One bar must open and close the three contact arms of a 400 V breaker together and insulate them from each other. From its axis, with contacts closed (x along it, y toward the contacts, z out), it turns 25.5 degrees in open seats of 6.15 mm radius in walls at x = ±19.5 to ±22.4. At x = 0 and ±35, in channels at least 24.5 mm wide, 6 mm thick arms hang on 3 x 16 mm pins at y −4, z −7, and must be free to swing 19 degrees further open. A 10 mm spring at y = 6.8 pushes each arm away from a seat at z = 3.3, with 104 N closed and 330 N in a fault. Two links, 5 mm apart inside, drive it through a 4 mm bush at y 17.8, z 5.5, with 170 N and up to 550 N. The yearly need is 100,000.

A steel shaft would need insulating sleeves at every pole, so the whole bar is BMC, compression moulded and parted through its axis.

Journals of 12 mm run in the wall seats. They join three carriers, 23.8 mm wide, each with a slot for its arm and an 11.1 mm pocket for its spring. The seats for the arm pins are open at one side. An arm is hooked in with its pin already fitted, and the spring keeps it there, so nothing has to be threaded through the bar.

The middle carrier also has the eye for the links. It is 4.3 mm wide with a 4.2 mm hole, formed by a side core. The spring's pocket lies right behind the eye, so a bridge 17 mm wide leads the thrust round it into the carrier's sides. Even so I estimate 84 MPa below the eye in a fault. That is high for BMC, and needs testing.

CAD program (CadQuery, mm):

```python
"""Crossbar. x runs along it, y toward the contacts, z out; its axis lies at y -11, z 30, not at the origin."""

import cadquery as cq
from math import atan2, cos, degrees, dist, radians, sin, tan

WIDTH = 107
PITCH = 35
DRAFT = 1
POLES = (-PITCH, 0, PITCH)
SIDES = (-1, 1)
SHUT_OFF = 3
ARM_T = 6
ARM_PIVOT = (-15, 23)
ARM_BACK = 13
ARM_HEEL = (-11.6, 34)
ARM_PIN = (3, 16)
WIPE = 3.3  # degrees of the arm in the crossbar; the pivots' play takes a third of it
CONTACT_SPRING_Y = -4.2
LINK_T = 1.2
PIN_D = 4
PLAY = 0.15
END_PLAY = 0.35
CROSSBAR = (-11, 30)
DRIVE = (6.8, 35.5)
CROSSBAR_R, CARRIER_W, BRIDGE_W = 6, 23.8, 17
LOWER_X = 3.1
CONTACT_SPRING = (2, 10, 5.5, 22.1, 20.3)  # ground, preset, gauged by load: 13 N at the tips as they touch, 20 N closed


def polar(start, length, angle):
    return (start[0] + length * cos(radians(angle)), start[1] + length * sin(radians(angle)))


def heading(start, end):
    return degrees(atan2(end[1] - start[1], end[0] - start[0]))


def turned(point, centre, angle):
    return polar(centre, dist(centre, point), heading(centre, point) + angle)


def outline(corners):
    """A polygon; a corner's third number is its own radius."""
    points = [c[:2] for c in corners]
    sketch = cq.Sketch().polygon([*points, points[0]])
    for x, y, *r in corners:
        if r:
            sketch = sketch.vertices(cq.selectors.NearestToPointSelector((x, y, 0))).fillet(r[0]).reset()
    return sketch


def parted(half, level, draft=DRAFT):
    """The space between two flanks, drafted up and down from a parting level."""
    narrow = half - 21 * tan(radians(draft))
    return (
        cq.Workplane("XZ")
        .polyline([(narrow, level - 21), (half, level), (narrow, level + 21),
                   (-narrow, level + 21), (-half, level), (-narrow, level - 21)])
        .close()
        .extrude(40, both=True)
    )


def arm_pocket():
    """Open to the top and the rear, so that an arm is hooked in with its pin; the contact spring keeps it seated."""
    heel, r, (y, z) = turned(ARM_HEEL, ARM_PIVOT, -WIPE), (ARM_PIN[0] + PLAY) / 2, ARM_PIVOT
    top = 2 * heel[1] - z - 1.2
    pocket = (
        cq.Workplane("YZ")
        .moveTo(-60, z + 1.2)
        .lineTo(y - r - 0.05, z + 1.2)
        .lineTo(y - r, z)
        .threePointArc((y, z - r), (y + r, z))
        .lineTo(y + r + 0.05, z + 1.2)
        .lineTo(heel[0] - 0.5, z + 1.2)
        .lineTo(heel[0] + 0.5, top)
        .lineTo(-60, top)
        .close()
        .extrude(CARRIER_W, both=True)
    )
    wide = (ARM_PIN[1] + 3) / 2
    narrow = wide - 25 * tan(radians(SHUT_OFF))
    flanks = (
        cq.Workplane("XZ")
        .polyline([(-narrow, z - 2), (narrow, z - 2), (wide, z + 23), (-wide, z + 23)])
        .close()
        .extrude(70, both=True)
    )
    return pocket.intersect(flanks)


(y, z), seat = CROSSBAR, ARM_BACK + CONTACT_SPRING[4]
carrier = (
    cq.Workplane("YZ")
    .placeSketch(outline([(-19, 18.5, 3), (-8, 12, 3), (2.3, 12, 2), (2.7, z), (2.6, seat), (-0.8, seat + 2.6, 2),
                          (-19, seat + 2.6, 4), (-19.2, z)]))
    .extrude(CARRIER_W, both=True)
    .intersect(parted(CARRIER_W / 2, z))
    .cut(arm_pocket())
    .cut(cq.Workplane("XY", origin=(0, -10, 12)).rect(ARM_T + 0.8, 40).extrude(15.5, taper=DRAFT))
    .cut(
        cq.Workplane("XY", origin=(0, CONTACT_SPRING_Y, 12))
        .circle((CONTACT_SPRING[1] + 1.1) / 2)
        .extrude(seat - 12, taper=DRAFT)
    )
)

# for the lower links
eye = (
    cq.Workplane("YZ")
    .moveTo(1.5, z)
    .lineTo(11.2, z)
    .lineTo(*polar(DRIVE, 4.2, 2))
    .threePointArc(polar(DRIVE, 4.2, 61), polar(DRIVE, 4.2, 120))
    .lineTo(-2, seat + 2)
    .lineTo(1.5, seat)
    .close()
    .extrude(CARRIER_W, both=True)
    .intersect(parted(LOWER_X - LINK_T / 2 - END_PLAY, z))
)

# under the eye; leads the links' thrust round the spring's pocket
bridge = (
    cq.Workplane("YZ")
    .placeSketch(outline([(1.8, 22), (6.8, 22, 2), (11.2, z), (10.7, z + 1.2), (4, z + 1.2, 2), (1.6, seat)]))
    .extrude(CARRIER_W, both=True)
    .intersect(parted(BRIDGE_W / 2, z))
)

bar = eye.union(bridge)
for x in POLES:
    bar = bar.union(carrier.translate((x, 0, 0)))
for s in SIDES:
    bar = bar.union(
        cq.Workplane("YZ", origin=(s * PITCH / 2, y, z))
        .circle(CROSSBAR_R)
        .extrude((PITCH - CARRIER_W + 1) / 2, both=True)
    )
bar = bar.cut(cq.Workplane("YZ").center(*DRIVE).circle((PIN_D + 0.2) / 2).extrude(WIDTH / 2, both=True))

result = bar
```
